Where a robot's cables turn from the upper arm into the elbow joint, an opening in the arm's side gives access to them. This part closes it against dust, cutting spatter and wet wiping (IP65), and comes off for service.

The flat seat on the arm is a 14 mm wide band. Its outer edge wraps four circles, given from the elbow axis with the second number along the arm: R119 at (0, 0), and R36 at (22, -265), (0, -269) and (-56, -263). A 1 mm nitrile gasket lies on the seat and should be squeezed to 0.8 mm. The arm can take M5 threads anywhere along the middle of the band. The cover itself needs an M8 port, closed by a plug, at (36, 30). Underneath, the cable bundle rises up to 5 mm above the seat and must not rub. The yearly need is 300, and no tool for the part may cost more than €15,000.

A flat plate would touch the cables, so the cover has to be a shallow dome. Sand casting in A356 gives that shape from a cheap pattern; only the joint face, screw seats and holes are milled.

The dome stands 21 mm above the gasket with a 5 mm wall, leaving about 16 mm inside for a bundle that needs 5. Its outline shrinks by 8 mm towards the top, so the flanks leave the sand easily, and the upper edge is rounded by 14 mm.

Ten M5 screws follow the middle of the seat, at most about 128 mm apart, to press the gasket all round. Each stands on a solid boss with 6.2 mm of metal under its head, because a bare 5 mm shell would bend there. The heads sink into 11 mm pockets, which clear the 8.5 mm heads and leave 4.3 mm of metal between pocket and inside. Pockets of 16 mm would leave only 1.8 mm, which a usual shift of the sand core can open to water. An M8 plug port sits in a thickened boss.

The model, in build123d:

```python
"""Arm cover, drawn in its place on the arm: z runs along the arm from the shoulder axis, with the elbow axis at x = 0, z = 905; y points out of the arm, whose seat is at y = 152."""

import math
from collections import namedtuple
from build123d import *

UPPER_ARM = 905
J3_AT = (0, UPPER_ARM)
CENTRE = (0, 0)
STOCK = 3  # half the depth that a facing cut clears; the cast joint face itself has 2 to come off
LEAD = 0.5  # lead-in chamfer of bores and spigots
GASKET_GAP = 0.8
RIM = 14  # width of a cover's seat
PITCH = {3: 0.5, 4: 0.7, 5: 0.8, 6: 1, 8: 1.25, 10: 1.5, 12: 1.75, 16: 2, 20: 2.5}
TAP_DRILL = {3: 2.5, 4: 3.3, 5: 4.2, 6: 5, 8: 6.8, 10: 8.5, 12: 10.2, 16: 14, 20: 17.5}
CLEAR = {3: 3.4, 4: 4.5, 5: 5.5, 6: 6.6, 8: 9, 10: 11, 12: 13.5, 16: 18, 20: 22}
DRILL_POINT = 140


def polar(r, angle, centre=CENTRE):
    return (centre[0] + r * math.cos(math.radians(angle)), centre[1] + r * math.sin(math.radians(angle)))


def grown(discs, by):
    return [(a, b, r + by) for a, b, r in discs]


ARM_SEAT_Y = 152
ARM_COVER_Y = 174
ARM_COVER = [(0, 636, 36), (22, 640, 36), (*J3_AT, 119), (-56, 642, 36)]


def spot(axis, level, a, b):
    """The point at that level along X, Y or Z; a and b are its other two coordinates, in order."""
    return Vector({"X": (level, a, b), "Y": (a, level, b), "Z": (a, b, level)}[axis[-1]])


def toward(way):
    return spot(way, -1 if way[0] == "-" else 1, 0, 0)


def seat(way, level, at=CENTRE, turn=0):
    """The place of a piece whose own z points that way."""
    return Plane(spot(way, level, *at), spot(way, 0, *polar(1, turn)), toward(way)).location


def seats(way, level, spots):
    return [seat(way, level, at) for at in spots]


def corners(discs, grow=0):
    """An outline is a band drawn anticlockwise round discs (a, b, radius). For each: centre, radius, and the angles where the band meets and leaves it."""
    pairs = zip(discs, [*discs[1:], discs[0]])
    normals = [math.atan2(q[1] - p[1], q[0] - p[0]) - math.acos((p[2] - q[2]) / math.dist(p[:2], q[:2])) for p, q in pairs]
    return [(d[:2], d[2] + grow, math.degrees(normals[k - 1]), math.degrees(normals[k - 1] + (normals[k] - normals[k - 1]) % math.tau)) for k, d in enumerate(discs)]


def outline(axis, level, discs, grow=0):
    """The sketch of that outline, square to the axis."""
    if len(discs) == 1:
        return Face(Wire.make_circle(discs[0][2] + grow, Plane(seat(axis, level, discs[0][:2]))))
    arcs = [[spot(axis, level, *polar(r, angle, centre)) for angle in (a, (a + b) / 2, b)] for centre, r, a, b in corners(discs, grow)]
    edges = []
    for arc, following in zip(arcs, [*arcs[1:], arcs[0]]):
        edges += [Edge.make_three_point_arc(*arc), Edge.make_line(arc[2], following[0])]
    return Face(Wire(edges))


def prism(axis, start, end, discs, grow=0, draft=0, edge=0):
    """The outline extruded from start to end, leaning in by the draft, its far edge rounded."""
    way = spot(axis, math.copysign(1, end - start), 0, 0)
    solid = Solid.extrude(outline(axis, start, discs, grow), way * abs(end - start))
    if draft:
        walls = [f for f in solid.faces() if abs(f.normal_at().dot(way)) < 0.5]
        solid = solid.draft(walls, Plane(spot(axis, start, 0, 0), z_dir=way), draft)
    return solid.fillet(edge, solid.faces().sort_by(Axis((0, 0, 0), way))[-1].edges()) if edge else solid


def rod(axis, start, end, d, at=CENTRE, **shape):
    return prism(axis, start, end, [(*at, d / 2)], **shape)


def lofted(axis, rows, ruled=False):
    """A body through rows of (level, discs) or (level, discs, grow)."""
    return Solid.make_loft([outline(axis, *row).outer_wire() for row in rows], ruled)


def polygon(axis, level, points):
    """A sketch through points (a, b); a third number rounds that corner."""
    face = Face(Wire.make_polygon([spot(axis, level, *p[:2]) for p in points]))
    for p in points:
        if len(p) > 2:
            face = face.fillet_2d(p[2], [face.vertices().sort_by_distance(spot(axis, level, *p[:2]))[0]])
    return face


def spun(points):
    """A section of (radius, z) revolved about z."""
    return Solid.revolve(polygon("Y", 0, points), 360, Axis.Z)


def cut(*bodies):
    add(list(bodies), mode=Mode.SUBTRACT)


def rim_screws(discs, pitch):
    """Screws along the middle of a cover's seat: round each corner, and along the straights between."""
    bends, spots = corners(discs, -RIM / 2), []
    for (centre, r, a, b), following in zip(bends, [*bends[1:], bends[0]]):
        count = round(r * math.radians(b - a) / pitch + 0.3) if b - a > 25 else 0
        spots += [polar(r, a + (b - a) * (k + 0.5) / count, centre) for k in range(count)]
        p, q = polar(r, b, centre), polar(following[1], b, following[0])
        count = round(math.dist(p, q) / pitch - 0.2)
        spots += [tuple(u + (v - u) * (k + 0.5) / count for u, v in zip(p, q)) for k in range(count)]
    return [(round(a, 1), round(b, 1)) for a, b in spots]


Feature = namedtuple("Feature", "name kind way top floor size spots")


def outward(way):
    return -1 if way[0] == "-" else 1


def opposite(way):
    return {"+": "-", "-": "+"}[way[0]] + way[1]


def faced(name, way, level, discs, stock=2 * STOCK):
    return Feature(name, "face", way, level + outward(way) * stock, level, discs, [])


def sunk(name, way, top, floor, d, spots=(CENTRE,)):
    """A counterbore or a clearance bore, flat at the bottom."""
    return Feature(name, "sink", way, top, floor, d, spots)


def drilled(name, way, top, floor, d, spots):
    return Feature(name, "drill", way, top, floor, d, spots)


def tapped(name, way, top, depth, m, spots):
    return Feature(name, "tap", way, top, top - outward(way) * depth, m, spots)


def pilot_hole(feature):
    """Diameter and depth of the hole that is drilled first."""
    depth = abs(feature.top - feature.floor)
    if feature.kind == "tap":
        return TAP_DRILL[feature.size], depth + 2 * PITCH[feature.size]
    return (round(feature.size - 0.2, 1), depth + 1) if feature.kind == "ream" else (feature.size, depth)


def tool_bodies(feature, point=DRILL_POINT):
    """What a feature takes away."""
    if feature.kind in ("face", "pocket"):
        return [prism(feature.way, feature.floor, feature.top, feature.size)]
    r, depth = feature.size / 2, abs(feature.top - feature.floor)
    section = [(0, 0), (r + LEAD, 0), (r, -LEAD), (r, -depth)] if feature.kind == "bore" else [(0, 0), (r, 0), (r, -depth)]
    if feature.kind in ("drill", "ream", "tap"):
        d, deep = pilot_hole(feature)
        section += [(d / 2, -depth), (d / 2, -deep)] * (deep > depth) + [(0, -deep - d / 2 / math.tan(math.radians(point / 2)))]
    else:
        section += [(0, -depth)]
    hole = spun(section)
    return [place * hole for place in seats(feature.way, feature.top, feature.spots)]


def machine(features):
    if features:
        cut(*[body for feature in features for body in tool_bodies(feature)])


ARM_SCREWS = rim_screws(ARM_COVER, 100)
Cover = namedtuple("Cover", "way seat top rim crown edge wall screw grip screws plugs")
UPPER_ARM_COVER = Cover("+Y", ARM_SEAT_Y, ARM_COVER_Y, ARM_COVER, grown(ARM_COVER, -8), 14, 5, 5, 6.2, ARM_SCREWS, [(36, 935)])
COVER_SEAT, COVER_BOSS = {3: 11, 5: 11}, {3: 16, 5: 19}  # diameters, by the screw


def dome(cover, wall=0):
    out = outward(cover.way)
    start, top = cover.seat + out * (GASKET_GAP - 2), cover.top - out * wall
    waist = [[0.56 * a + 0.44 * b for a, b in zip(*pair)] for pair in zip(cover.rim, cover.crown)]
    solid = lofted(cover.way, [(start, cover.rim, -1.2 * wall), ((start + top) / 2, waist, -1.1 * wall), (top, cover.crown, -wall)])
    return solid.fillet(cover.edge - wall, solid.faces().sort_by(Axis((0, 0, 0), toward(cover.way)))[-1].edges())


def cover_skin(cover):
    """Where the flanks of a deep cover fall away, a lug gives each screw its full seat."""
    out = outward(cover.way)
    face = cover.seat + out * GASKET_GAP
    lugs = [rod(cover.way, face - out * 2, face + out * (cover.grip + 1.5), RIM - 0.4, at, draft=2) for at in cover.screws]
    return dome(cover).fuse(*lugs) if abs(cover.top - cover.seat) > 2 * RIM else dome(cover)


def cover_room(cover):
    out = outward(cover.way)
    bosses = [rod(cover.way, cover.top, cover.seat - out * 3, COVER_BOSS[cover.screw] + abs(cover.top - cover.seat) / 14, at, draft=2) for at in cover.screws]
    bosses += [rod(cover.way, cover.top, cover.top - out * 11, 22, at, draft=10) for at in cover.plugs]
    return dome(cover, cover.wall).cut(*bosses)


def cover_features(cover):
    out, under = outward(cover.way), opposite(cover.way)
    face = cover.seat + out * GASKET_GAP
    plugs = [sunk("plug seats", cover.way, cover.top + out, cover.top - out * 2, 16, cover.plugs), tapped("plugs", cover.way, cover.top - out * 2, 12, 8, cover.plugs)]
    return [faced("joint face", under, face, grown(cover.rim, 2)),
            sunk("screw seats", cover.way, cover.top + out, face + out * cover.grip, COVER_SEAT[cover.screw], cover.screws),
            drilled("screw holes", under, face, face + out * (cover.grip + 1), CLEAR[cover.screw], cover.screws), *plugs * bool(cover.plugs)]


cover = UPPER_ARM_COVER

with BuildPart() as part:
    add(cover_skin(cover))
    cut(cover_room(cover))
    machine(cover_features(cover))

result = part.part
```
